- Tread of the small nose wheel of a toy robot. Drag between this tread and the floor swings the steering over, so it must grip and not slide.
- Wheel: plastic, seat 11 mm across and 4 mm wide, with a flange 0.7 mm high on one side only.
- Rolling diameter: 14 to 15 mm once fitted.
- Load under 2 N in normal running, on smooth indoor floors. The wheel also swings through 35° about an upright pin, which stands 6 mm to the side of the wheel's middle and 4.5 mm behind it when the wheel points straight ahead.
- It must not creep off the open side, and must go on by hand.
- One per robot, 100,000 a year.

Grip matters more than wear at under 2 N, so the tread is soft EPDM rubber, compression moulded as a plain ring.

The open side of the wheel has no flange, so the ring must hold by its own tension. Its bore is 10.3 mm on an 11 mm seat, a stretch of nearly 7%. That grips without glue and can still be pushed on by hand.

As moulded the ring is 14 mm across and 4 mm wide, the full width of the seat. Stretched, it keeps its volume, so the outside grows to √(11² + 14² − 10.3²) = 14.5 mm, inside the range allowed.

Both outer edges are rounded by 0.7 mm, so that no sharp corner digs in when the wheel swings round its pin and the tread is pushed partly sideways. The shape is the same from both sides, and it can't be fitted the wrong way round.

CAD program (build123d, mm):

```python
"""Steering tyre."""

from build123d import *

CASTOR_D = 14
CASTOR_TYRE_T = 1.5
CASTOR_TYRE_W = 4
CASTOR_STRETCH = 0.7
LOW = Align.CENTER, Align.CENTER, Align.MIN
d = CASTOR_D
wide = CASTOR_TYRE_W
thick = CASTOR_TYRE_T
stretch = CASTOR_STRETCH

with BuildPart() as tyre:
    Cylinder(d / 2, wide, align=LOW)
    fillet(tyre.edges().filter_by(GeomType.CIRCLE), 0.7)
    Hole(d / 2 - thick - stretch / 2)

result = tyre.part
```
